Each front castor of a driverless pallet carrier hangs from a shelf on the side of a swinging steel plate, 20 mm thick and upright. From the castor's swivel axis, that plate's near face is 47 mm outward and its far face 67 mm; its lower edge rests on top of the shelf, and a step in it closes against the shelf's rear edge, 44 mm behind the axis. The plate's nose ends 24 mm forward of the axis. The castor has an 84 mm square top plate with four M8 threads on a 64 mm square, and its wheels trail by 25 mm in any direction. It pushes up with about 5.9 kN. A stop button's leads pass about 65 mm outward and 52 mm forward of the axis. We need 600 a year, for dry halls.

This is a short cantilever, so its thickness comes from bending at the carrying plate's near face. 5.9 kN x 47 mm is 277 N m; the carrying plate holds only 68 mm of the shelf's width, and on a section of 68 x 20 mm that gives 61 MPa. If the wheels trail inward the lever grows to 72 mm and the stress to 94 MPa, which S355 and a weld of 6 mm leg can bear. A flat laser-cut plate is enough, with no bend and no rib. It is 88 mm wide to cover the castor's top plate, and it reaches 75 mm outward, 8 mm past the carrying plate. That ledge is for the outer weld, which the castor's push pulls open with up to 21 kN (425 N m over the plate's 20 mm): a fillet of 6 mm leg and 68 mm length sees 74 MPa. A reach of 70 mm would leave a ledge of 3 mm, and a fillet of 3 mm leg would see 149 MPa. Four 9 mm holes let M8 screws drop in from above. The front outer corner is cut off by 20 mm beside the button's leads, and the two inner corners are rounded to 10 mm.

The model, in CadQuery:

```python
"""Castor shelf."""

import cadquery as cq


def corners_of(across, along, centre=(0, 0)):
    return [(centre[0] + i * across / 2, centre[1] + j * along / 2) for i in (1, -1) for j in (1, -1)]


CLEAR = {3: 3.4, 4: 4.5, 5: 5.5, 6: 6.6, 8: 9, 10: 11, 12: 13.5, 16: 17.5}  # ISO 273, medium
CASTOR_BOLTS = corners_of(64, 64)
SHELF_T, SHELF_W, SHELF_REACH, SHELF_CLIP = 20, 88, 75, 20  # reaches 8 past the carrying plate, for the outer weld; the front shelf's corner is clipped behind the stop button
length = SHELF_REACH
clip = SHELF_CLIP

shelf = (
    cq.Workplane("XY", origin=(-SHELF_W / 2, 0, 0))
    .box(length + SHELF_W / 2, SHELF_W, SHELF_T, centered=(False, True, False))
    .edges("|Z and <X")
    .fillet(10)
)
if clip:
    shelf = shelf.edges("|Z and >X and <Y").chamfer(clip)
shelf = (
    shelf.faces(">Z")
    .workplane(origin=(0, 0, 0))
    .pushPoints(CASTOR_BOLTS)
    .hole(CLEAR[8])
)

result = shelf
```
